Three joints in a hand clamp's linkage need the same pin: 60,000 a year for 20,000 clamps. In each, a steel plate 7.5 or 7.6 mm thick turns between two sheet walls, each 2 mm thick and 12 mm over their outsides. All the holes are 6.1 mm. The worst joint carries 5.1 kN across the pin, shared by the two walls.

The joint must still turn freely after assembly, and the pin must not come out in years of use. The walls are hardened and plated before the pin goes in, so they cannot be re-drilled. The clamp is used in damp workshops and wiped with oil.

A permanent joint between hardened walls wants a pin whose own end can be formed over. I use a domed rivet in 23MnB4, cold-headed from drawn wire and left soft, with its tail spun over rather than struck, so that the walls are not pinched.

The shank is 5.9 mm. In double shear, 5.1 kN gives 5,100/(2 × 27.3) = 93 MPa, and it presses on the two 2 mm walls with about 215 MPa. The 0.2 mm of play in the holes allows for small shifts from quench and plating.

The grip is 12 mm, equal to the walls' outside width. Each head is 8.75 mm across and 3 mm high, so it covers the hole's edge by 1.3 mm all round. The rivet is nickel-plated against damp.

The model, in CadQuery:

```python
"""Pivot rivet."""

import cadquery as cq

RIVET = 5
PIVOT_SHANK = 5.9
RIVET_HEAD, RIVET_HEIGHT, RIVET_DOME = 0.875, 0.6, 0.938  # radius, height and dome radius of a round head, in diameters
BAR_T = 8
SHEET = 2
CHANNEL_W = BAR_T + 2 * SHEET
d = RIVET
grip = CHANNEL_W
shank = PIVOT_SHANK

r = shank / 2
result = (
    cq.Workplane("XZ")
    .moveTo(RIVET_HEAD * d, 0)
    .radiusArc((0, RIVET_HEIGHT * d), -RIVET_DOME * d)
    .lineTo(0, -grip - RIVET_HEIGHT * d)
    .radiusArc((RIVET_HEAD * d, -grip), -RIVET_DOME * d)
    .lineTo(r, -grip)
    .lineTo(r, 0)
    .close()
    .revolve(360, (0, 0, 0), (0, 1, 0))
)
```
